Needed: the piece by which a tilting glass lifter hangs from its shackle. Forward distances (y) are from the mast's centre, heights (z) from the top face of the mast's cross tube, which is 50 mm wide and 70 high.

1. The shackle has a 20 mm pin and a 38 mm jaw, with 72 mm clear inside the bow above the pin's axis.
2. It must hang at y = -38, 6, 86 or 130, to suit the weight of the glass.
3. The greatest load is 3.2 kN, at y = -38 or 130.
4. A turning beam sweeps the space forward of y = 110 up to z = 67. Its pad carriers sweep forward of y = 90 up to z = 50, and the pads sweep everything forward of y = 175.
5. It is used outdoors.
6. Sixty are needed a year.

With the metal round them, two of the four hanging points reach over the beam's sweep, so a straight row of holes would have to stand high over the mast. I keep the rear pair low, at z = 29, and lift only the forward pair to 101 on a horn. Its underside is at 72, which is 5 mm over the beam.

It is one laser-cut plate of S355, 15 mm thick, which leaves 11.5 mm on each side in the shackle's jaw. The holes are 22 mm for the 20 mm pin, with 19 mm of metal above them.

The horn's neck is the weak section, about 39 mm wide. With 3.2 kN at y = 130 the lever is 60 mm: 190 Nm over 3.7 cm³ gives 51 MPa, and about 5 MPa of direct pull adds to it. Radii of 28 mm ease the corners there. Below, a notch 50.4 mm wide sits over the cross tube, with legs reaching 29 mm down its sides for welding.

The model, in OpenSCAD:

```openscad
/*
Lifting plate.

x is the brief's y. y runs up from the axis of the lower holes, 29 above the cross tube's top face; z is the thickness.
CROSS_Z and LIFT_Z count from the lifter's tilt axis, 666 below that face. The name front means the end away from the beam, back the end over it.
*/

$fn = 96;

CROSS_W = 50;
CROSS_H = 70;
CROSS_Z = 631;
LIFT_T = 15;
LIFT_Z = 695;
LIFT_HOLE = 22;
LIFT_EDGE = 30;
HORN_RISE = 72;
HORN_THROAT = 95;  // the last two stand on a horn that reaches over the sweep of the beam; the carriers pass under it, forward of its neck
LIFT_HOLES = [[-38, 0], [6, 0], [86, HORN_RISE], [130, HORN_RISE]];

front = LIFT_HOLES[0][0] - LIFT_EDGE;
horn = LIFT_HOLES[2][0] - LIFT_EDGE;
back = LIFT_HOLES[3][0] + LIFT_EDGE;
seat = CROSS_Z + CROSS_H / 2 - LIFT_Z;
under = HORN_RISE - LIFT_EDGE + 1;
top = HORN_RISE + LIFT_EDGE;

outline = [
    [front, LIFT_EDGE], [front, -25], [-45, -58], [45, -58],
    [HORN_THROAT, under], [back, under], [back, top], [horn, top], [horn, LIFT_EDGE]
];

// arc of radius r that rounds corner p between its neighbours a and b
function fillet(a, p, b, r) =
    let (
        u = (a - p) / norm(a - p),
        v = (b - p) / norm(b - p),
        angle = acos(u * v),
        centre = p + (u + v) / norm(u + v) * r / sin(angle / 2),
        start = p + u * r / tan(angle / 2) - centre,
        from = atan2(start[1], start[0]),
        sweep = sign(cross(p - a, b - p)) * (180 - angle),
        steps = $fn / 4
    )
    [for (i = [0:steps]) centre + r * [cos(from + sweep * i / steps), sin(from + sweep * i / steps)]];

module plate_outline() {
    n = len(outline);
    polygon([
        for (i = [0:n - 1])
            let (p = outline[i])
            each p[1] >= 0
                ? fillet(outline[(i + n - 1) % n], p, outline[(i + 1) % n], LIFT_EDGE - 2)
                : [p]
    ]);
}

module rounded_rectangle(w, h, r) {
    offset(r = r)
        square([w - 2 * r, h - 2 * r], center = true);
}

linear_extrude(LIFT_T)
    difference() {
        plate_outline();
        // saddle over the cross tube
        translate([0, seat - 30])
            rounded_rectangle(CROSS_W + 0.4, 60, 5);
        for (spot = LIFT_HOLES)
            translate(spot)
                circle(d = LIFT_HOLE);
    }
```
